A stepper meters microlitres by moving a syringe's plunger over 62 mm. This part links belt, linear rail and plunger. Datum: x forward from the back of the slide plate, which is 4 thick, y from the syringe's axis, z up from the plate's lower end, in mm, with the plunger pushed home.

- Rail runner: 17 wide, centred at y 0, face at x 12, four M2 at y ±6, z 112 and 120.
- Plunger: axis at x 17. Its button has a 6.5 neck from z 95 and a disc, 10 × 2.5, from z 100.5 to 103. Syringes vary, and the thin plunger must not be bent sideways: allow 0.7 each way.
- The button must be held without lost motion, and freed by hand without tools.
- Belt: 6 wide, centred at x 9, its back at y −16.5. A clamp is screwed on with two M3 at x 17, z 107 and 117.
- Home switch: with the plunger raised 62, a vane must enter a slot at x 4 to 10, y 7.3 to 13.3, open downward at z 191.
- Room: x up to 26, z from 94.
- Force 12 N, peak 22. 600 a year.

Lost motion would go straight into the injected volume, so rail face, belt face and plunger seat are all in one rigid piece, milled from aluminium 6061-T6. The body is a block of 12 × 28 × 28 mm.

The button slides from the front into a T-slot. The neck has a gap of 7.9 mm, which gives the 0.7 mm each way, so the glass barrel alone lines the plunger up. An M3 thumb screw then comes down from above through 8 mm of thread and clamps the disc on its ledge. That removes the play in both directions, and fingers are enough to undo it.

The M2 screws to the runner are counterbored to leave 8 mm under their heads. On the left, a lug reaches back behind the belt and gives the clamp its face. On the right, a 2.4 mm vane rises 7 mm above the block and enters the switch by 4 mm at the top. It stands behind the thumb screw, so the screw can be gripped from both sides.

CAD program (build123d, mm):

```python
"""Plunger carriage. The button floats sideways in a T-slot, so the barrel alone lines the plunger up; the thumb screw then clamps it from above."""

import math
from build123d import *

UP, DOWN = (0, 0, 1), (0, 0, -1)
PLUS_X = (1, 0, 0)
MINUS_X = (-1, 0, 0)
PLUS_Y = (0, 1, 0)
PITCH = {2: 0.4, 3: 0.5, 4: 0.7, 5: 0.8}  # ISO metric coarse
CLEAR = {2: 2.4, 3: 3.4, 4: 4.5, 5: 5.5}
BELT_PITCH = 2
BELT_BACK = 0.38
SLED_T = 4
NEEDLE_X = 17
PLUNGER_Y = -22
PLUNGER_PINION = 16
PLUNGER_BELT_X = 9
BUTTON_Z = (95, 103)
BUTTON_HUB = 6.5
BUTTON_DISC = (10, 2.5)
BUTTON_FLOAT = 0.7
RAIL_BLOCK_Z = 116
RAIL_H = 8
CARRIAGE_Z, CARRIAGE_FRONT, CARRIAGE_SIDE, VANE_Y = (98, 126), 24, 11.5, 10.3
CLAMP_REACH = 8
CLAMP_PITCH = 10
PLUNGER_CLAMP_Z = 112


def facing(at, way, x=None):
    """A place whose z points along way."""
    return Plane(at, z_dir=way, x_dir=x).location


def across(x, spots):
    return [(x, y, z) for y, z in spots]


def grid(length, width, about=(0, 0)):
    return [(about[0] + i * length / 2, about[1] + j * width / 2) for i in (-1, 1) for j in (-1, 1)]


def block(x, y, z, mode=Mode.ADD):
    with Locations((min(x), min(y), min(z))):
        Box(abs(x[1] - x[0]), abs(y[1] - y[0]), abs(z[1] - z[0]), align=Align.MIN, mode=mode)


def pegs(spots, way, d, length, taper=0.0, mode=Mode.ADD):
    """Round bosses or holes from the spots along way; taper narrows them on the way."""
    with Locations(*[facing(spot, way) for spot in spots]):
        if taper:
            Cone(d / 2, d / 2 - length * math.tan(math.radians(taper)), length, align=(Align.CENTER, Align.CENTER, Align.MIN), mode=mode)
        else:
            Cylinder(d / 2, length, align=(Align.CENTER, Align.CENTER, Align.MIN), mode=mode)


def holes(spots, way, d, depth, taper=0.0):
    pegs(spots, way, d, depth, taper, Mode.SUBTRACT)


def tapped(spots, way, size, depth):
    """Blind threads, with the tap drill going three pitches deeper."""
    holes(spots, way, size, depth)
    holes(spots, way, size - PITCH[size], depth + 3 * PITCH[size])


def outline(corners, plane=Plane.XY):
    """A face through corners (x, y) or (x, y, radius)."""
    with BuildSketch() as face:
        with BuildLine():
            Polyline(*[c[:2] for c in corners], close=True)
        make_face()
        for x, y, *radius in corners:
            if radius:
                fillet(face.vertices().sort_by_distance((x, y, 0))[0], radius[0])
    flat = face.sketch.face()
    return plane.location * (flat if flat.normal_at().Z > 0 else -flat)


def prism(corners, axis, span, mode=Mode.ADD):
    """Extrudes corners along "x" (they are y, z), "y" (x, z) or "z" (x, y) over span."""
    plane, way = {"x": (Plane.YZ.offset(span[0]), PLUS_X), "y": (Plane.XZ.offset(-span[0]), PLUS_Y), "z": (Plane.XY.offset(span[0]), UP)}[axis]
    extrude(outline(corners, plane), span[1] - span[0], dir=way, mode=mode)


def pitch_radius(teeth):
    return teeth * BELT_PITCH / (2 * math.pi)


PLUNGER_STRAND = PLUNGER_Y + pitch_radius(PLUNGER_PINION) + BELT_BACK
RAIL_BLOCK_SPOTS = grid(12, 8, (0, RAIL_BLOCK_Z))
BUTTON_SEAT = BUTTON_Z[1] - BUTTON_DISC[1]
BUTTON_ROOF, THUMB_THREAD = BUTTON_SEAT + 4.6, 8

seat, (low, high) = SLED_T + RAIL_H, CARRIAGE_Z
neck, wide, roof = BUTTON_HUB / 2 + BUTTON_FLOAT, BUTTON_DISC[0] / 2 + BUTTON_FLOAT + 2.2, BUTTON_ROOF
slot = [(neck, low - 1), (neck, BUTTON_SEAT), (wide, BUTTON_SEAT, 2.2), (wide, roof, 2.2)]
with BuildPart() as carriage:
    block((seat, CARRIAGE_FRONT), (PLUNGER_STRAND, CARRIAGE_SIDE), (low, high))
    block((PLUNGER_BELT_X - 3.2, seat), (PLUNGER_STRAND, -VANE_Y + 1), (low, high))  # behind the belt
    block((SLED_T + 1.2, seat), (VANE_Y - 1.2, CARRIAGE_SIDE), (low, high))
    block((SLED_T + 1.2, seat - 2), (VANE_Y - 1.2, CARRIAGE_SIDE), (high, high + 7))  # the vane stands behind the thumb screw's head, which fingers take from both sides
    prism(slot + [(-y, *rest) for y, *rest in slot[::-1]], "x", (seat, CARRIAGE_FRONT), Mode.SUBTRACT)
    holes(across(CARRIAGE_FRONT, RAIL_BLOCK_SPOTS), MINUS_X, CLEAR[2], CARRIAGE_FRONT - seat)
    holes(across(CARRIAGE_FRONT, RAIL_BLOCK_SPOTS), MINUS_X, 4.2, CARRIAGE_FRONT - seat - 8)
    holes([(NEEDLE_X, 0, roof)], UP, CLEAR[3], high - roof - THUMB_THREAD)
    holes([(NEEDLE_X, 0, high)], DOWN, 3, THUMB_THREAD)
    tapped([(PLUNGER_BELT_X + CLAMP_REACH, PLUNGER_STRAND, PLUNGER_CLAMP_Z + dz * CLAMP_PITCH / 2) for dz in (-1, 1)], PLUS_Y, 3, 6)

result = carriage.part
```
